Design the folding arm for a quadcopter's right rear rotor. Datum: pivot axis and hinge floor.

- Hinge: post 8.2 mm across, 7.2 high; above it a 7.9 mm seat from 11.6 up. The arm swings from straight aft to 26.6° outboard.
- Stops: two dogs, 3.8 to 5.8 mm from the axis, 2.5 high, 25° wide, centred 33° forward of outboard and 7° forward of inboard.
- Detent: a sprung tooth pushes outboard, its tip seated 5.3 mm from the axis.
- Rotor: axis 108.3 mm out. An 8.5 mm motor, 9.45 inboard, and a 7.2 mm bearing tube pass a deck at 21.6. Two 1.4 mm screws stand 4.4 outboard, 4.4 to each side. A 16.6 mm gear turns below.
- Foot: 20.4 mm spigot at 9.4; two clips, 65° either side of outboard, hook at 16.6; one 1.4 mm screw 18.5 inboard, in a cup 2.4 high.
- Cover: closes the beam from below with two 1.4 mm screws, 11 and 81.3 mm from the pivot, in cups 2.4 high.
- Cap: stands on the deck; its 11.8 mm hood is centred 11.1 inboard of the rotor.
- Leads leave up the pivot axis; plugs 3.3 × 2.7 mm.

Landing load: 15 N upward at the rotor. 100,000 yearly.

Hinge, beam and rotor drum are one ABS moulding, so no joint between hinge and rotor has to carry the landing load. The beam is a channel, open below for the leads, with 1 mm walls and slanting ribs. Just outside the root it carries 15 × 100 = 1,500 N mm, which gives about 28 MPa at its lower edges, below ABS's yield of around 40.

The root is an 11.6 mm tube with an 8.4 mm bore for the post. Above it a 7.6 mm journal runs in the seat. Its 5.7 mm bore lets the plugs through one at a time, and a 2.4 mm slot leads the wires in from the channel.

Two notches in the root's foot meet the dogs at both ends of the swing. Two grooves, 0.5 mm deep and 26.6° apart, take the sprung tooth. From the low root the beam climbs about 9 mm to the drum, which is 22.4 mm across with a 20.5 mm bore for gear and foot. Its deck is pierced for motor, tube, leads and screws, and slotted above the foot's clips.

CAD program (CadQuery, mm):

```python
"""Rear arm right. The pivot axis is at x = y = 0; the hinge floor lies at z = 22.4."""

from math import atan2, copysign, cos, degrees, hypot, radians, sin, tan
import cadquery as cq

SIDES = (1, -1)
WALL = 1.0
DRAFT = 0.6
SHUT_OFF = 3  # lean of an opening's edge where the mould's halves close on each other
ROUND = 0.5  # in the corners between walls
PILOT = 1.1
CLEAR = 1.6
BOSS = 3.2
PIVOT_X = 25.5
REAR_PIVOT_Y = -14.5
LUG_FLOOR_Z = 22.4
ROOT_D = 11.6
ROOT_CHAMFER = 0.3  # at the root's foot, inside and out, clear of the rounds where the hinge's floor meets its post and walls
ROOT_BORE = 8.4
JOURNAL_D = 7.6
JOURNAL_BORE = 5.7
WIRE_SLOT = 2.4
LEAD_IN = 0.6
DOG_R, DOG_ANGLE, DOG_HIGH, NOTCH_ANGLES = (3.8, 5.8), 25, 2.5, (110, 250)  # the two stop dogs at the post, and their notches in the arm's root
TOOTH_LAND = 0.5
TOOTH_FLANKS = (45, 42)
DETENT_DEPTH = 0.5
ROTOR_X, ROTOR_Y = 74, 82.3
REAR_LENGTH = hypot(ROTOR_X - PIVOT_X, ROTOR_Y - REAR_PIVOT_Y)
REAR_FOLD = degrees(atan2(ROTOR_X - PIVOT_X, ROTOR_Y - REAR_PIVOT_Y))
ROOT_HALF, POD_HALF, ARM_Z = 5.6, 6.3, 31.8
ARM_PARTING = 0.45  # above the beam's underside
REAR_ROWS = [(0, ROOT_HALF, 22.8, 33.6, 33.6), (8, ROOT_HALF, 22.8, 33.8, 33.4), (14, ROOT_HALF, 23.3, 34.8, 33.2), (19, ROOT_HALF, 24.3, 36.2, 33.6),
             (41, 5.7, 31, 43.1, 40), (45, 5.7, ARM_Z, 43.8, 40.8), (REAR_LENGTH - 17, POD_HALF, ARM_Z, 43.8, 41.4),
             (REAR_LENGTH - 6, POD_HALF, ARM_Z, 43.8, 41.4)]
REAR_ROOT_Z = 33.9
REAR_JOURNAL_Z = 41
COVER_SCREWS = (11, 27)
CUP_HEIGHT = 2.4
DRUM_D, DRUM_BORE, DECK_Z = 22.4, 20.5, 44
HOOD_X = -11.1
HOOD_D = 11.8
FOOT_SCREW_X = -18.5
DECK_SLOT_R, LEG_ANGLE = (9, 10.3), 65
LEG_R = (8.6, 9.7)
LEG_CATCH_Z = 39
MODULE = 0.3
PINION_TEETH = 9
GEAR_TEETH = 54
MOTOR_X = -MODULE * (PINION_TEETH + GEAR_TEETH) / 2
MOTOR_D = 8.5
MOTOR_LEAD_X = (-10.9, -15.1)
TUBE_D = 7.2
CARRIER_SCREW = 4.4


def lean(height, draft=DRAFT):
    return abs(height) * tan(radians(draft))


def group(solids):
    return cq.Workplane("XY").newObject(list(solids))


def peg(x, y, z0, z1, d, draft=DRAFT):
    """A round boss or core pin, d across at z0, that narrows toward z1."""
    high = abs(z1 - z0)
    return cq.Solid.makeCone(d / 2, d / 2 - lean(high, draft), high, cq.Vector(x, y, z0), cq.Vector(0, 0, copysign(1, z1 - z0)))


def flat(points):
    return cq.Face.makeFromWires(cq.Wire.makePolygon([cq.Vector(x, y, 0) for x, y in points], close=True))


def rib(x0, x1, y0, y1, z0, z1):
    """A rib, pad or pocket whose sizes hold at z0."""
    less = 2 * lean(z1 - z0)
    return (
        cq.Workplane("XY", origin=((x0 + x1) / 2, (y0 + y1) / 2, z0))
        .rect(x1 - x0, y1 - y0)
        .workplane(offset=z1 - z0)
        .rect(x1 - x0 - less, y1 - y0 - less)
        .loft(ruled=True)
        .val()
    )


def along(points, y0, y1):
    """An (x, z) profile drawn from y0 to y1."""
    return cq.Workplane("XZ", origin=(0, y0, 0)).polyline(points).close().extrude(y0 - y1)


def polar(r, angle):
    return r * cos(radians(angle)), r * sin(radians(angle))


def arc_slot(r0, r1, start, end, z):
    mid = (start + end) / 2
    return (
        cq.Workplane("XY", origin=(0, 0, z))
        .moveTo(*polar(r1, start))
        .threePointArc(polar(r1, mid), polar(r1, end))
        .lineTo(*polar(r0, end))
        .threePointArc(polar(r0, mid), polar(r0, start))
        .close()
        .val()
    )


def sector(r0, r1, middle, half, z0, z1, draft=DRAFT):
    """A piece of a ring about the z axis; its sizes hold at z0, and it narrows toward z1."""
    less = lean(z1 - z0, draft)
    ends = [(z0, r0, r1, half), (z1, r0 + less, r1 - less, half - degrees(less / r0))]
    return cq.Solid.makeLoft([arc_slot(inner, outer, middle - a, middle + a, z) for z, inner, outer, a in ends], True)


def tooth_outline(tip, grow=0.0):
    """The detent's tooth, or its groove, pointing along +x; the steep flank at -y holds the arm open."""
    high, half = 1.3, TOOTH_LAND / 2
    (steep_tip, steep), (gentle_tip, gentle) = (
        (half + grow * tan(radians(angle / 2)), half + high / tan(radians(angle)) + grow / tan(radians(angle / 2)))
        for angle in TOOTH_FLANKS
    )
    front, back = tip + grow, tip - high - grow
    outline = flat([(front, -steep_tip), (front, gentle_tip), (back, gentle), (back, -steep)])
    return outline.fillet2D(0.3 + grow, sorted(outline.Vertices(), key=lambda v: v.X)[2:]).outerWire()


def detent_groove(angle, z0, z1):
    """A groove in the root's outside that widens from z0 toward z1."""
    tip = DETENT_DEPTH - ROOT_D / 2
    wires = [tooth_outline(tip, grow).moved(cq.Location((0, 0, z))) for z, grow in ((z0, 0.0), (z1, lean(z1 - z0)))]
    return cq.Solid.makeLoft(wires, True).rotate(cq.Vector(0, 0, 0), cq.Vector(0, 0, 1), angle - 180)


def row_at(rows, s):
    a, b = next(((a, b) for a, b in zip(rows, rows[1:]) if s <= b[0]), rows[-2:])
    return tuple(u + (v - u) * (s - a[0]) / (b[0] - a[0]) for u, v in zip(a, b))


def beam(rows, inset=0.0):
    """The arm's beam, its top sloping from the outer edge (+y) to the inner; an inset one is its channel."""
    wires = []
    for s, half, low, outer, inner in rows:
        low, half, drop = low - bool(inset), half - inset, inset * 1.03
        top = half - lean(12)
        outline = flat([(-half, low), (half, low), (top, outer - drop), (-top, inner - drop)])
        outline = outline.fillet2D(0.7 - 0.4 * inset, sorted(outline.Vertices(), key=lambda v: v.Y)[2:])
        wires.append(outline.outerWire().moved(cq.Workplane("YZ", origin=(s, 0, 0)).plane.location))
    return cq.Solid.makeLoft(wires, True)


def cover_screws(rows, length):
    return [(s, row_at(rows, s)[2]) for s in (COVER_SCREWS[0], length - COVER_SCREWS[1])]


def root_notches(fold):
    half = (DOG_ANGLE + fold) / 2 + 0.15
    return [sector(DOG_R[0], DOG_R[1] + 0.3, a, half, LUG_FLOOR_Z, LUG_FLOOR_Z + DOG_HIGH + 0.2, SHUT_OFF) for a in NOTCH_ANGLES]


def at_legs(length, r0, r1, half, z0, z1, draft=DRAFT):
    """A feature at each of the foot's two snap legs."""
    return [sector(r0, r1, s * LEG_ANGLE, half, z0, z1, draft).moved(cq.Location((length, 0, 0))) for s in SIDES]


def deck_slots(length):
    return at_legs(length, *DECK_SLOT_R, 11, DECK_Z, LEG_CATCH_Z, SHUT_OFF)


def arm(rows, length, fold, root_z, journal_z):
    """One moulding: root tube and journal, ribbed channel and gear drum. x runs from the pivot to the rotor."""
    low, under, heel = rows[0][2], DECK_Z - WALL, LUG_FLOOR_Z + ROOT_CHAMFER
    bosses = [*((s, z + CUP_HEIGHT) for s, z in cover_screws(rows, length)), (length + FOOT_SCREW_X, ARM_Z + CUP_HEIGHT)]

    stiffeners = [peg(s, 0, DECK_Z + 1, z, BOSS + 0.3, 1) for s, z in bosses]
    first, last = COVER_SCREWS[0] + 4, length - COVER_SCREWS[1] - 4
    count = round((last - first) / 17)
    for k in range(count):
        s = first + (last - first) * (k + 0.5) / count
        web = rib(-0.6, 0.6, -9, 9, DECK_Z + 1, row_at(rows, s)[2] + 7.5)
        stiffeners.append(web.moved(cq.Location((s, 0, 0), (0, 0, 1), 35 * (-1) ** k)))
    inside = cq.Workplane("XY").union(group(stiffeners)).intersect(cq.Workplane(obj=beam(rows, WALL / 2)))

    drum = cq.Workplane(obj=peg(length, 0, ARM_Z, DECK_Z, DRUM_D, 1)).edges(">Z").fillet(0.6)

    part = (
        cq.Workplane(obj=beam(rows))
        .union(drum)
        .union(group([peg(length + HOOD_X, 0, DECK_Z - 4, DECK_Z, HOOD_D + 0.1)]))
    )
    part = part.union(group([
        peg(0, 0, low, root_z, ROOT_D),
        peg(0, 0, low, heel, ROOT_D),
        peg(0, 0, heel, LUG_FLOOR_Z, ROOT_D - 2 * lean(low - heel), 45),
        peg(0, 0, root_z, journal_z - LEAD_IN, JOURNAL_D),
        peg(0, 0, journal_z - LEAD_IN, journal_z, JOURNAL_D - 2 * lean(journal_z - LEAD_IN - root_z), 30),
    ]))
    part = part.union(along(
        [(length - 20, ARM_Z), (length - 20, ARM_Z + 0.6), (length - 17, ARM_Z + 3.4), (length - 8.5, ARM_Z + 3.4), (length - 8.5, ARM_Z)],
        POD_HALF - 0.5, POD_HALF + 0.15))

    channel = cq.Workplane(obj=beam(rows, WALL)).cut(group([peg(0, 0, DECK_Z + 1, 0, ROOT_D + 0.6)]))
    part = part.cut(channel).union(inside)
    part = part.cut(group([
        peg(length, 0, ARM_Z, under, DRUM_BORE, 1),
        peg(0, 0, LUG_FLOOR_Z, root_z - WALL, ROOT_BORE),
        peg(0, 0, root_z - 2, journal_z, JOURNAL_BORE),
    ]))
    part = part.cut(group([peg(0, 0, LUG_FLOOR_Z, LUG_FLOOR_Z + ROUND, ROOT_BORE + 2 * ROOT_CHAMFER, 45)]))
    part = part.cut(group([rib(0, ROOT_D / 2 + 1.5, -WIRE_SLOT / 2, WIRE_SLOT / 2, LUG_FLOOR_Z, root_z - 2)]))
    part = part.cut(group(peg(s, 0, z, z + 4.5, PILOT + 0.05, 1) for s, z in bosses))
    for angle in (270, 270 - fold):  # detent grooves
        part = part.cut(group(detent_groove(angle, low + ARM_PARTING, end) for end in (LUG_FLOOR_Z, root_z + 0.1)))
    part = part.union(group(at_legs(length, LEG_R[1] - 0.05, DRUM_BORE / 2 + 0.4, 9, under + 0.2, LEG_CATCH_Z - 1.2)))
    part = part.cut(group([*root_notches(fold), *deck_slots(length)]))

    deck_holes = (
        cq.Workplane("XY", origin=(length, 0, DECK_Z))
        .circle(TUBE_D / 2 + 0.05)
        .moveTo(MOTOR_X, 0)
        .circle(MOTOR_D / 2 + 0.15)
        .pushPoints([(CARRIER_SCREW, s * CARRIER_SCREW) for s in SIDES])
        .circle(CLEAR / 2)
        .extrude(-3.6)
    )
    lead_hole = (
        cq.Workplane("XY", origin=(length + MOTOR_LEAD_X[1] + 1, 0, DECK_Z))
        .rect(3.4, 4.8)
        .extrude(-3.6)
        .edges("|Z")
        .fillet(1)
    )
    return part.cut(deck_holes).cut(lead_hole)


def make_rear_arm_right():
    return arm(REAR_ROWS, REAR_LENGTH, REAR_FOLD, REAR_ROOT_Z, REAR_JOURNAL_Z)


result = make_rear_arm_right()
```
